- Lets a white lamp shine forward through the nose of a small quadcopter, and closes that opening.
- Datum: nose plane at the seam of the two body shells; depth counts rearward, z up.
- The opening is shared by both shells: 38.2 mm wide at the seam, arched to z 5.1 above it and z -15.7 below. The shell wall round it is 0.8 mm thick and leans back 1° each way from the seam.
- Behind it, ribs of both shells stand at x ±11, their front edges 2.4 mm deep.
- The shells close on it from above and below; no screws are available.
- The lamp is a 3 mm round LED on the centre line at z -5.5. It must be held there, pointing forward.
- A chair leg can strike the nose at flying speed, from 0 to 35 °C.
- 50,000 a year.

A window that takes such knocks has to be tough as well as let light through, so it is moulded in polycarbonate.

With no screws, the shells themselves must trap it. The front is a shallow tray that fills the opening with 0.1 mm of play all round. Behind the shell wall it widens into a flange 1 mm thick, which reaches 0.5 mm past the opening's edge. The flange cannot pass forward through the opening, and the ribs stop it 0.1 mm behind.

The face is 1 mm thick, and the tray is hollow behind it, with walls 1 mm thick. A sleeve 4.5 mm long with a 3.2 mm bore stands on the back of the face at z -5.5. It points the LED forward and gives glue a surface to hold. The inner corner round the face has a 0.3 mm radius, which eases the stress there when the nose hits something.

CAD program (build123d, mm):

```python
"""Nose window."""

from functools import cache
from build123d import *

PLAY = 0.1
ROOT_ROUND = 0.3
HULL = [(-73.5, 20.6, 5.8, 17.2), (-62, 23.6, 15.8, 18.3), (-48, 26.8, 22.8, 19.1), (-30, 29.6, 27.2, 19.6), (-10, 31, 28.8, 19.8), (10, 31, 28.8, 19.8),
        (30, 30, 27.8, 19.6), (47, 28, 25.7, 18.8), (60, 25.5, 23, 17), (68, 23, 20, 14.5), (72.5, 20, 16.3, 11.5), (75, 16, 11.5, 8)]
FLANK_LEAN, SHOULDER = 0.94, 1.2  # fullness of the hull's section
NOSE_RIM, LENS = 1.5, 1
LENS_FLANGE = 0.5
LENS_DEEP = 2.3
LAMP = 3
LAMP_Z = -5.5
LAMP_SLEEVE = 4.5
UP = (Align.CENTER, Align.CENTER, Align.MIN)


def arch(y, half, high):
    """Half of the hull's section, from seam to seam."""
    poles = [(half, 0), (FLANK_LEAN * half, SHOULDER * high), (half, high), (-half, high), (-FLANK_LEAN * half, SHOULDER * high), (-half, 0)]
    return Edge.make_bezier(*[Vector(x, y, z) for x, z in poles])


def nose_outline(y, less):
    """The hull's first section, made smaller all round."""
    _, half, high, deep = HULL[0]
    return Face(Wire([arch(y, half - less, high + 0.8 - less), arch(y, half - less, less - deep)]))


@cache
def make_nose_window():
    """Built about the nose's plane; its flange lies behind the shells' rim."""
    with BuildPart() as window:
        extrude(nose_outline(0, NOSE_RIM + PLAY), amount=LENS_DEEP, dir=(0, 1, 0))
        extrude(nose_outline(LENS_DEEP - LENS, NOSE_RIM - LENS_FLANGE), amount=LENS, dir=(0, 1, 0))
        extrude(nose_outline(LENS, NOSE_RIM + PLAY + LENS), amount=LENS_DEEP, dir=(0, 1, 0), mode=Mode.SUBTRACT)
        with Locations(Location((0, LENS, LAMP_Z), (-90, 0, 0))):  # sleeve of the lamp
            Cone(LAMP / 2 + PLAY + LENS + 0.1, LAMP / 2 + PLAY + LENS, LAMP_SLEEVE, align=UP)
            Cylinder(LAMP / 2 + PLAY, LAMP_SLEEVE, align=UP, mode=Mode.SUBTRACT)
        floor = window.faces().filter_by(Plane.XZ).filter_by(lambda f: abs(f.center().Y - LENS) < 0.01).sort_by(SortBy.AREA)[-1]
        fillet(floor.edges(), ROOT_ROUND)
    return window.part


result = make_nose_window()
```
